A steel finger that holds up a cooking pan rocks through 8 degrees on this pin. The finger is 3 mm thick with a 4.4 mm hole, and hangs between two cheeks 1.5 mm thick and 3.8 mm apart; one cheek has a 4.4 mm hole, the other 3.4 mm. All three carry about 0.1 mm of enamel on every surface, which must not be cracked by clamping. The pin sees about 95 N across it, next to a gas flame and under boil-over, and has to stay in for the life of the stove. With four per stove, 400,000 are needed a year.

The finger must stay free after the pin is fixed, so this is a shoulder rivet. The 4 mm shoulder is 5.3 mm long: one cheek plus the gap. It stops against the inner face of the second cheek, so closing the tail cannot squeeze the cheeks onto the finger.

The tail is 3 mm thick with a 1.8 mm hollow end. A hollow end rolls over with less force than a solid one, which spares the enamel. Rolled, it is 4.6 mm across and covers the 3.4 mm hole by 0.6 mm all round. The head is 6 mm across.

The rolled end sits 1.8 mm from the shoulder. The second cheek is 1.5 mm thick bare but 1.7 mm with its enamel, so closing the tail to the bare size would crush the enamel by 0.2 mm; 1.8 mm leaves the cheek 0.1 mm free. The rivet is headed with a straight tail about 3.9 mm long, hollow for the last 2.6 mm, which passes through the hole and is rolled there.

Half the load, 47 N, on the tail's 7 mm² is under 7 MPa, so strength does not set the size.

Stainless 304 stands the heat and salt without a coating that rocking would wear off. At 400,000 a year it is cold headed.

The part in CadQuery (millimetres):

```python
"""Rivet, drawn with its tail already rolled over the second cheek."""

import cadquery as cq

HOLDER_T = 1.5
HOLDER_GAP = 3.8
RIVET_D = 4
RIVET_TAIL_D = 3
RIVET_HOLLOW = (0.9, 0.5)
TAIL_ROOM = 0.3  # enamel on both faces of the second cheek, and 0.1 free

shoulder = HOLDER_T + HOLDER_GAP
bore, depth = RIVET_HOLLOW

# A shoulder rivet, its head under z = 0
result = (
    cq.Workplane("XY", origin=(0, 0, -1.4))
    .circle(3)
    .extrude(1.4)
    .faces("<Z")
    .edges()
    .fillet(0.5)
    .faces(">Z")
    .workplane()
    .circle(RIVET_D / 2)
    .extrude(shoulder)
    .faces(">Z")
    .workplane()
    .circle(RIVET_TAIL_D / 2)
    .extrude(HOLDER_T + TAIL_ROOM)
    # The hollow tail, rounded inside and out
    .faces(">Z")
    .workplane()
    .circle(2.3)
    .extrude(0.8)
    .faces(">Z")
    .workplane()
    .hole(2 * bore, 0.8 + depth)
    .faces(">Z")
    .edges()
    .fillet(0.6)
)
```
